The right side of a rental transport vehicle has a cover in front of its fuses. Heights are from the floor, lengths from the vehicle's middle, positive to the rear.

- It fills the side between 166 mm, the top of the frame's wall, and 341 mm, where the cap begins. The end covers start 255 mm from the middle.
- Behind it, bulkheads offer support at 150 mm to each side, from 180 to 321 mm height, 6 mm behind the panel.
- A stop button, fixed to the frame, comes through at 206 mm and 295 mm height. Its collar is 44 mm across.
- A socket wrench needs a 20 mm round passage at 253 mm and 205 mm height; the rear cover can give half of it.
- It must come off from outside while a loaded cart stands overhead.
- Knocks and leaning, up to 100 N.
- 150 a year.

With a cart overhead only the face can be reached, so I hold the panel with four M4 screws from outside, 150 mm to each side at 198 and 305 mm height. Each clamps it to a bulkhead across a 6 mm boss.

The sheet is 1.5 mm DC01, laser-cut and folded once. Steel can be straightened and repainted after a rental. With 100 N in the middle of the 300 mm between screws, the flat sheet alone sees 7,500 N mm / 65 mm³ = 115 MPa, below its least yield of 140. An end, 103 mm past the screws, is worse off: 10,300 N mm would bring the flat sheet to 158 MPa. So the top edge turns inward, 14 mm deep overall. With it the section has 90 mm³ and sees 114 MPa there.

The panel is 506 mm long, which leaves a 2 mm seam to each end cover. It stands 0.5 mm above the wall and 1 mm below the cap.

The stop button passes through a 45 mm opening without touching, so no lead hangs on the panel. The wrench passage falls on the rear edge and becomes a half-round notch.

CAD program (CadQuery, mm):

```python
"""Service panel. On the right, before the fuses; it is screwed on from outside.

The outer face lies on z = 0 and z points into the vehicle; x runs to the rear, y upward from 253 mm above the floor.
"""

import cadquery as cq

SEAM_Y, SEAM_GAP = 254, 2
TUB_TOP = 166  # top of the frame's wall
COVER_T = 1.5
COVER_Z = 166.5
POST_Y = 288
STOP_Y = 206
STOP_Z = 295
CLEAR = {3: 3.4, 4: 4.5, 5: 5.5, 6: 6.6, 8: 9, 10: 11}
TAPER_T = 17
SHELF_T = 8
SHELF_TOP = TUB_TOP + SHELF_T
MAGNET_Y = 150
MAGNET_Z = (198, 305)
DOOR_H = 174
DOOR_LIP = 14
DOOR_Z = TUB_TOP + DOOR_H / 2
WIND_HOLE = 20  # plugged, in the seam to the rear cover: here a socket wrench winds the lift down by hand
STOP_OPENING = 45
CENTRES = 35.2
BOX_FLOOR = 4
HUB_L = 20
HUB_HALF = HUB_L / 2 + TAPER_T
WORM_UP = BOX_FLOOR + HUB_HALF
WORM_Y, WORM_Z = POST_Y - CENTRES, SHELF_TOP + WORM_UP
SIDES = (1, -1)  # rear, front


def folded(bottom, top, lip, thickness):
    """Section of a folded strip with a lip at its top; the inner radius is one thickness."""
    bend = 2 * thickness  # outer radius
    return (
        cq.Workplane("YZ")
        .moveTo(bottom, 0)
        .lineTo(top - bend, 0)
        .tangentArcPoint((top, bend), relative=False)
        .lineTo(top, lip)
        .lineTo(top - thickness, lip)
        .lineTo(top - thickness, bend)
        .tangentArcPoint((top - bend, thickness), relative=False)
        .lineTo(bottom, thickness)
        .close()
    )


def panel_cuts(depth):
    """The stop button's opening and the holes for the panel's screws and for winding; seen from inside about the panel's middle."""
    return (
        cq.Workplane("XY")
        .pushPoints([(STOP_Y, STOP_Z - DOOR_Z)])
        .circle(STOP_OPENING / 2)
        .extrude(depth)
        .pushPoints([(WORM_Y, WORM_Z - DOOR_Z)])
        .circle(WIND_HOLE / 2)
        .extrude(depth)
        .pushPoints([(s * MAGNET_Y, z - DOOR_Z) for s in SIDES for z in MAGNET_Z])
        .circle(CLEAR[4] / 2)
        .extrude(depth)
    ) if False else (
        cq.Workplane("XY")
        .placeSketch(
            cq.Sketch()
            .push([(STOP_Y, STOP_Z - DOOR_Z)])
            .circle(STOP_OPENING / 2)
            .reset()
            .push([(WORM_Y, WORM_Z - DOOR_Z)])
            .circle(WIND_HOLE / 2)
            .reset()
            .push([(s * MAGNET_Y, z - DOOR_Z) for s in SIDES for z in MAGNET_Z])
            .circle(CLEAR[4] / 2)
            .reset()
        )
        .extrude(depth)
    )


t = COVER_T
door = folded(COVER_Z - DOOR_Z, DOOR_H / 2, DOOR_LIP, t).extrude(SEAM_Y - SEAM_GAP / 2, both=True)
door = door.cut(panel_cuts(t))

result = door
```
